A ball screw pulls a pipe robot's arms open with up to 1,300 N, and this part holds its motor end on three 6 mm posts with M3 screws on a 34 mm circle. Taking the posts' ends as datum, a ring load cell, 25 mm across and 7 mm high, presses outward on the part through a boss of 10 to 14 mm diameter, 5 mm beyond the datum, and its 3 mm lead leaves midway between two posts; the screw's 6 mm journal runs in a bush of 8 mm outside diameter and 4 mm length, whose 12 mm flange takes up to 720 N the other way on the outer face. The slider and its sleeves leave a 46 mm circle and 9.5 mm of length, the air is damp, and the yearly need is six.

The load cell should sit square and on the screw's axis, so its pocket and the bush's seat are turned in one chucking from 6061 bar.

The plate is 40 mm across, to cover the posts, and 8 mm thick: a pocket 5 mm deep and a 3 mm floor. The pocket is 25.2 mm wide, so the cell drops in with 0.1 mm all round.

The floor is the loaded section. Cut across a diameter, half the load acts 3.8 mm from the cut and its reaction 8.0 mm, at the pocket's edge. That makes 650 × 4.2 = 2,730 N mm on a section of (25.2 − 8) × 3² / 6 = 25.8 mm³, or 106 MPa on average, under half of this alloy's yield.

A notch 4 mm wide and 4 mm deep lets the lead out sideways. It stops short of the floor, so it doesn't weaken it. The posts' holes are drilled in a jig.

CAD program (build123d, mm):

```python
"""Steady plate. Holds the screw's motor end: its bush from outside, the load cell and thrust bearing from inside. It is tightened with the slider run in, which centres it."""

import math
from build123d import *

LEAD_IN = 0.4  # chamfer of bores, spigots and shaft ends
CLEAR = {3: 3.4, 4: 4.5, 5: 5.5}  # ISO 273 medium
ROD_WAYS = (60, 180, 300)
NECK_D = 40
POST_R = 17
STEADY_T = 8
LINER_D = 8
STEADY_BUSH_FLANGE = (12, 1)
CELL_D = 25
CELL_POCKET, CELL_NOTCH = (CELL_D + 0.2, 5), (4, 4)  # width, depth
FLIP = Rot(180, 0, 0)


def sin(degrees):
    return math.sin(math.radians(degrees))


def cos(degrees):
    return math.cos(math.radians(degrees))


def ring_of(radius, ways):
    return [(radius * cos(a), radius * sin(a)) for a in ways]


def on_top(points, z):
    return [Pos(x, y, z) for x, y in points]


def half_section(points):
    """The (radius, z) outline of a turned piece."""
    with BuildSketch(Plane.XZ) as sketch:
        with BuildLine():
            Polyline(*points, close=True)
        make_face()
    return sketch.sketch


def bore(places, d, depth, lead=LEAD_IN):
    """Flat-bottomed bores with a lead-in."""
    with Locations(*places):
        Cylinder(d / 2, depth, align=(Align.CENTER, Align.CENTER, Align.MAX), mode=Mode.SUBTRACT)
        if lead:
            Cone(d / 2, d / 2 + lead, lead, align=(Align.CENTER, Align.CENTER, Align.MAX), mode=Mode.SUBTRACT)


def disc_outline(d, length, edge=LEAD_IN, z=0):
    return [(d / 2 - edge, z), (d / 2, z + edge), (d / 2, z + length - edge), (d / 2 - edge, z + length)]


def solid_of(outline):
    return half_section([(0, outline[0][1]), *outline, (0, outline[-1][1])])


with BuildPart() as part:
    revolve(solid_of(disc_outline(NECK_D, STEADY_T)), Axis.Z)
    bore([Pos(0, 0, STEADY_T)], LINER_D, STEADY_T, STEADY_BUSH_FLANGE[1])
    bore([FLIP], *CELL_POCKET)
    Box(NECK_D, *CELL_NOTCH, align=(Align.MIN, Align.CENTER, Align.MIN), mode=Mode.SUBTRACT)
    bore(on_top(ring_of(POST_R, ROD_WAYS), STEADY_T), CLEAR[3], STEADY_T, 0)

result = part.part
```
